- One of three parallel rods that tie the two end stands of a potato cutter together; on two of them the pusher's slide runs. 60,000 a year.
- Clear length between the stands: 220.
- Front, from the stand's inner face: stand 13, cutting plate 19, washer 1.6, M8 wing nut 5.5.
- Rear, likewise: stand 17, washer 1.6, M8 lock nut up to 9.2 high.
- Both stands have holes reamed 8.5 H7 and chamfered to 9.1 at the inner face, and the rods' spacing depends on them.
- The slide's bores are 12, 50 long, and want 0.05 to 0.15 of play.
- Loads: 635 N of tension; 79 N sideways at mid-span.
- The lock nut must go on without gripping the running surface.
- Water, salt and detergent daily.

Salt water on a bare sliding surface calls for stainless steel, and 303 turns freely at 60,000 a year. The rod is turned from bright bar, then ground to 11.9, which gives 0.1 of play in the slide.

At mid-span 79 N bends it by 79 × 220³ / (48 × 193,000 × 984) = 0.09 mm, about as much as the play.

Each end steps down to a pilot 8.47 in diameter and 12 long, a close fit in the reamed hole, so that the thread doesn't have to locate anything. The shoulders set the 220. Beyond the pilots are M8 studs, ending 42 and 35 from the shoulders, with 20 of thread. In tension they see 635 / 36.6 = 17 MPa.

A plain round rod would turn with the lock nut and give a spanner no hold but the running surface, which the brief rules out. Flats on the rear tip would come too late: only 35 − 17 − 1.6 − 9.2 = 7.2 of stud shows past the nut, and the nut still hides that length when it starts to grip. So the front stud has two flats, 6 apart and 7 long, on its plain neck, 14 to 21 from the shoulder. A spanner holds the rod there before the cutting plate goes on, and the plate then covers them. They leave 43 mm² of metal, more than the thread's 36.6.

CAD program (CadQuery, mm):

```python
"""Rod."""

from math import radians, tan
import cadquery as cq

SLEEVE_BORE = 12
SLEEVE_L = 50
STROKE = 170
ROD_D, ROD_L = SLEEVE_BORE - 0.1, SLEEVE_L + STROKE
ROD_THREAD = 8
ROD_CHAMFER = 0.8
CENTRE_D = 2.5
FRONT_STUD = 42
REAR_STUD = 35
STUD_HOLE = 8.5
PILOT_D, PILOT_L, PILOT_ROOT = STUD_HOLE - 0.03, 12, 0.4  # the pilots' close fit sets the rods' spacing
FLATS, FLATS_L, FLATS_AT = 6, 7, 14  # a spanner holds the front stud's neck while the rear lock nut goes on


def rod_end(stud):
    """Radius and height over the shoulder: pilot, lead-in, M8 stud, chamfer and lathe centre."""
    return [(ROD_D / 2, 0), (PILOT_D / 2, 0), (PILOT_D / 2, PILOT_L), (ROD_THREAD / 2, PILOT_L + ROD_CHAMFER),
            (ROD_THREAD / 2, stud - ROD_CHAMFER), (ROD_THREAD / 2 - ROD_CHAMFER, stud),
            (CENTRE_D / 2, stud), (0, stud - CENTRE_D / 2 / tan(radians(30)))]


section = rod_end(FRONT_STUD) + [(r, -ROD_L - z) for r, z in reversed(rod_end(REAR_STUD))]
flats = (
    cq.Workplane("XY", origin=(0, 0, FLATS_AT))
    .pushPoints([(-FLATS, 0), (FLATS, 0)])
    .rect(FLATS, ROD_D)
    .extrude(FLATS_L)
)
result = (
    cq.Workplane("XZ")
    .polyline(section).close()
    .revolve(360, (0, 0), (0, 1))
    .edges("%CIRCLE")
    .filter(lambda e: abs(e.radius() - PILOT_D / 2) < 0.01 and -ROD_L - 1 < e.Center().z < 1)
    .fillet(PILOT_ROOT)
    .cut(flats)
)
```
